The preload of a robot's wheel spring is set by hand with an M8 screw, and this part passes the screw's push into the spring. The coil is 24 mm outside, of 2.5 mm wire, and stands upright in a slot 30 mm wide. The screw comes down on its axis; its tip, 6 mm across, has to end 6 mm below the coil's upper end, and turns against the part while it is being set. At the lightest setting a fixed nut is 15 mm above the coil's end. The force reaches 200 N when the wheel rides over a bump at the heaviest setting. The part must not tilt or slip off. Make 600 a year, for dry indoor use.

A steel screw tip turns on this part under load, so acetal suits it: it slides without grease. It is a plain turned part from bar.

A 24 mm flange, 4 mm thick, covers the coil's end. Below it an 18.5 mm spigot reaches 16 mm into the coil's 19 mm bore, with a 1 mm chamfer to find its way in.

The screw enters an 8.2 mm pocket, 10 mm deep, and pushes on its floor 6 mm below the flange's underside. The push therefore acts below the face where the spring bears, which steadies the seat instead of tipping it. The tip presses with 200 N on about 29 mm², or 7 MPa, which acetal bears easily, and 10 mm of solid material remains under it. A 0.5 mm countersink leads the screw in.

CAD program (build123d, mm):

```python
"""Spring seat. z = 0 bears on the spring; the adjuster's tip stands deep in it, so that it can't tilt."""

from build123d import *

PLATE = 3.04
LEAD_IN = 0.5
SKIRT_Z = 96
TRAVEL = 10  # each way
POST_L = 125
STOP_RING_T = 4
SPRING_D = 24
SPRING_L = 90
ADJUSTER_L = 60
ADJUSTMENT = 30
SEAT_T, SEAT_SPIGOT, SEAT_BORE = 4, (18.5, 16), 8.2
BASE_TOP = SKIRT_Z + PLATE
CARRIER_LOW = BASE_TOP + STOP_RING_T + TRAVEL
BRIDGE_Z = BASE_TOP + POST_L
SPRING_TOP = CARRIER_LOW + SPRING_L
ADJUSTER_Z = BRIDGE_Z + PLATE + ADJUSTMENT


def turned(*points):
    """Half section of a round piece: radius and height of each corner."""
    with BuildSketch(Plane.XZ) as section:
        Polygon(*points, align=None)
    return section.sketch


SEAT_POCKET = SPRING_TOP + SEAT_T - (ADJUSTER_Z - ADJUSTER_L)
SEAT_OUTSIDE = [(SEAT_SPIGOT[0] / 2 - 1, -SEAT_SPIGOT[1]), (SEAT_SPIGOT[0] / 2, 1 - SEAT_SPIGOT[1]), (SEAT_SPIGOT[0] / 2, 0), (SPRING_D / 2, 0), (SPRING_D / 2, SEAT_T)]

with BuildPart() as seat:
    revolve(turned((0, -SEAT_SPIGOT[1]), *SEAT_OUTSIDE, (0, SEAT_T)), Axis.Z)
    with Locations((0, 0, SEAT_T)):
        CounterSinkHole(SEAT_BORE / 2, SEAT_BORE / 2 + LEAD_IN, SEAT_POCKET, counter_sink_angle=90)

result = seat.part
```
